Spectators stand beside a cart whose drive belts run outside its electrics drum, and this piece is the wall round the edge of their guard. Measure from the countershaft's axis. The pulley there has a radius of 58.2 mm over its belt; another, 64.6 mm over its belt, is centred 128.9 mm rearward and 108.1 mm down. A flat face closes the guard 50 mm out from the drum's end, and a partial cheek has its outer side 7 mm out; both are joined to the rim's edges. A pan takes over 93 mm below the datum. The wall keeps out hands and thrown sand, should let the belts be seen, and carries no load beyond a touch. One a year.

Clear polycarbonate shows the belts and doesn't shatter when knocked. For one piece a mould is out of the question, so a 2 mm strip is cut flat and bent hot over a form.

The strip is 43 mm wide and fills the space between face and cheek. It rises in front, turns round the countershaft with a 64 mm outside radius, runs 67 mm rearward and comes down through a 136 mm bend. The first bend is concentric with the pulley and leaves 3.8 mm to the belt. The rear wall passes the lower pulley's belt with nearly 10 mm to spare.

Both ends stop 90 mm below the countershaft, 3 mm above the pan, so either guard comes off alone. There are no holes: the edges are glued to the flat pieces, which also stiffen the thin strip.

The cheek closes only what lies behind the drum. In front and on top, a plain 43 mm strip would leave a 7 mm slot to the drum's end, with a belt 7 mm from it. ISO 13857 asks for 20 mm behind such a slot, and sand would get in too. So the strip is 5 mm wider toward the drum there, which leaves 2 mm: too little for a fingertip. Grains of sand still fit through, but the gap is under a third as wide, so far less gets in. Over the top, the wide part ends 2 mm short of the cheek, whose edge is 143 mm behind the countershaft. In front it ends 35 mm below the countershaft and 5 mm above the drum's cradle, since the drum and its guard slide up to 3 mm either way on the cradle to tension a belt. The hole left there is 15 mm from the belt. In the middle of the slide it is 5 by 7 mm, and 10 mm is asked; with the drum fully rearward it is 8 by 7 mm, and 15 mm is asked, which is only just met. Lower down, the cradle narrows the slot to 3 mm.

The part in build123d (millimetres):

```python
"""Guard rim. x is up, y toward the drum and z rearward; the countershaft's axis lies along y, at x = 0 and z = 64."""

from math import cos, radians, sin
from build123d import *

GUARD_T = 2
GUARD_W = 43
GUARD_RUNS = ((90, 64, 90), (67, 136, 90), (18, 0, 0))
# The strip is so much wider toward the drum's end, from above the cradle to just short of the cheek
GUARD_LIP, LIP_RUNS = 5, ((35, 64, 90), (67, 136, 33))


def polar(r, angle):
    return r * cos(radians(angle)), r * sin(radians(angle))


def rim_path(runs, inward=0):
    """A rim's outer face, or a line so far inside it; its first bend begins at the origin."""
    with BuildLine() as path:
        at, heading = Vector(-runs[0][0], inward), 0
        for straight, radius, angle in runs:
            at = PolarLine(at, straight, heading) @ 1
            if angle:
                at = JernArc(at, polar(1, heading), radius - inward, angle) @ 1
                heading += angle
    return path.wire()


runs = GUARD_RUNS
width = GUARD_W

outer, inner = rim_path(runs), rim_path(runs, GUARD_T)
lip_outer, lip_inner = rim_path(LIP_RUNS), rim_path(LIP_RUNS, GUARD_T)
with BuildPart() as p:
    with BuildSketch(Plane.XZ):
        with BuildLine():
            add([outer, inner])
            for end in (0, 1):
                Line(outer @ end, inner @ end)
        make_face()
    extrude(amount=width / 2, both=True)
    with BuildSketch(Plane.XZ.offset(-(width + GUARD_LIP) / 2)):
        with BuildLine():
            add([lip_outer, lip_inner])
            for end in (0, 1):
                Line(lip_outer @ end, lip_inner @ end)
        make_face()
    extrude(amount=GUARD_LIP / 2, both=True)

result = p.part
```
